On each arm of a camera drone two propellers turn on one axis, 132 mm apart. This is the lower one, which works in the wake of the upper.

- Lift upward when turning clockwise seen from above.
- Hover at about 4,900 rpm; 7,200 rpm at most, with about 28 N of thrust.
- The upper propeller has 6 inch pitch.
- Diameter: at least 390 mm for the power budget, at most 450 mm.
- Drive: M6 stud, 22 mm long, on a flat 20 mm collar. A 2.5 mm washer and at least 7 mm of nut thread must also fit on the stud.
- Outdoors, dry, 0 to 35 °C.
- 240 a year, without money for a mould.

At 240 a year and with no mould, I rout the propeller from beech, from both sides, and varnish it. The diameter is 432 mm, or 17 inch.

Air already moves down through this disc, so its pitch must be coarser than the upper's 6 inch. The outer half has 7.5 inch: at 128 mm radius the 30 mm chord drops 7.1 mm. Nearer the hub the drop is held to 9.6 mm, which keeps the whole blade inside a 12 mm board. That is also the hub's thickness, and it leaves 7.5 mm of stud for the nut.

The chord is widest, 32 mm, at 96 mm radius and narrows to 11 mm at the tip. Edges stay 1 mm thick or more so that they survive routing and handling. A blade of 9.5 g centred at 106 mm pulls 570 N at 7,200 rpm, about 6 MPa in the 100 mm² neck, along the grain. Thrust loads the blade harder: its 14 N, centred near 150 mm radius, make 1.5 N·m at 45 mm radius, where the section modulus is about 50 mm³, so about 30 MPa. Together that is about 35 MPa, a third of the 100 MPa or so at which beech breaks in bending. The bore is 6.1 mm.

The model, in CadQuery:

```python
"""Lower propeller."""

import math
import cadquery as cq

PROP_D, HUB_T, PROP_BORE, TIP_RAKE = 432, 12, 6.1, 25
PROP_STEP = 8
BLADE_ROWS = [  # radius, chord seen from above, drop from leading to trailing edge of the upper and of the lower propeller, crown, edge land
    (0, 27, 0, 0, 0, 13), (8, 26, 0.6, 0.6, 0.2, 12.4), (16, 23.5, 2.4, 2.4, 1, 9.6), (24, 20.5, 5.4, 5.4, 2.4, 5.6), (32, 19.5, 8, 8, 3.6, 2.8),
    (48, 23, 9.6, 9.6, 4, 1.4), (72, 29.5, 9.6, 9.6, 3.6, 1.1), (96, 32, 8, 9.6, 3.2, 1), (128, 30, 5.7, 7.1, 2.6, 1),
    (160, 25, 3.8, 4.8, 2, 1), (192, 17.5, 2.2, 2.8, 1.3, 1), (216, 11, 1.3, 1.6, 0.8, 1)]


def blade_row(radius):
    """Chord, both drops, crown and land at a radius, on smooth curves through the rows."""
    rows = BLADE_ROWS
    k = min(sum(row[0] <= radius for row in rows), len(rows) - 1) - 1
    span = rows[k + 1][0] - rows[k][0]
    t = (radius - rows[k][0]) / span

    def slope(j, i):
        if j == 0:
            return 0
        rates = [(b[i] - a[i]) / (b[0] - a[0]) for a, b in zip(rows[j - 1:], rows[j:j + 2])]
        return 2 * rates[0] * rates[-1] / (rates[0] + rates[-1]) if rates[0] * rates[-1] > 0 else 0

    return [(1 + 2 * t) * (1 - t) ** 2 * rows[k][i] + t * (1 - t) ** 2 * span * slope(k, i)
            + t * t * (3 - 2 * t) * rows[k + 1][i] + t * t * (t - 1) * span * slope(k + 1, i) for i in range(1, 6)]


def blade_point(x, u, face, hand):
    """A point of the upper (face 1) or lower (-1) face at x along the span and the share u of the chord, from -y to +y."""
    chord, upper, lower, crown, land = blade_row(abs(x))
    drop = upper if hand > 0 else lower
    way = hand * math.copysign(1, x)
    aft = 0.5 - way * (u - 0.5)  # 0 at the leading edge
    foil = 4 * aft * (1 - aft) * (1.4 - 0.8 * aft)
    return (x, chord * (u - 0.5), drop * (0.5 - aft) + face * land / 2 + crown * (foil * (0.85 if face > 0 else -0.15) - 0.1))


hand = -1

shares = [k / 6 for k in range(7)]
sections = []
for x in range(-PROP_D // 2, PROP_D // 2 + 1, PROP_STEP):
    upper, lower = ([blade_point(x, u, face, hand)[1:] for u in shares] for face in (1, -1))
    section = (
        cq.Workplane("YZ", origin=(x, 0, 0))
        .spline(lower)
        .lineTo(*upper[-1])
        .spline(upper[::-1])
        .close()
    )
    sections.append(section.val())
prop = cq.Workplane(obj=cq.Solid.makeLoft(sections))

for z in (HUB_T, -HUB_T):  # the hub's two flats
    prop = prop.cut(cq.Workplane("XY").box(PROP_D / 4, PROP_D / 4, HUB_T).translate((0, 0, z)))

tip = (
    cq.Workplane("XY")
    .box(HUB_T, 3 * HUB_T, HUB_T, centered=(False, True, True))
    .rotate((0, 0, 0), (0, 0, 1), hand * TIP_RAKE)
    .translate((PROP_D / 2 - 3, 0, 0))
)
for a in (0, 180):
    prop = prop.cut(tip.rotate((0, 0, 0), (0, 0, 1), a))

prop = prop.cut(cq.Workplane("XY").circle(PROP_BORE / 2).extrude(HUB_T, both=True))

result = prop
```
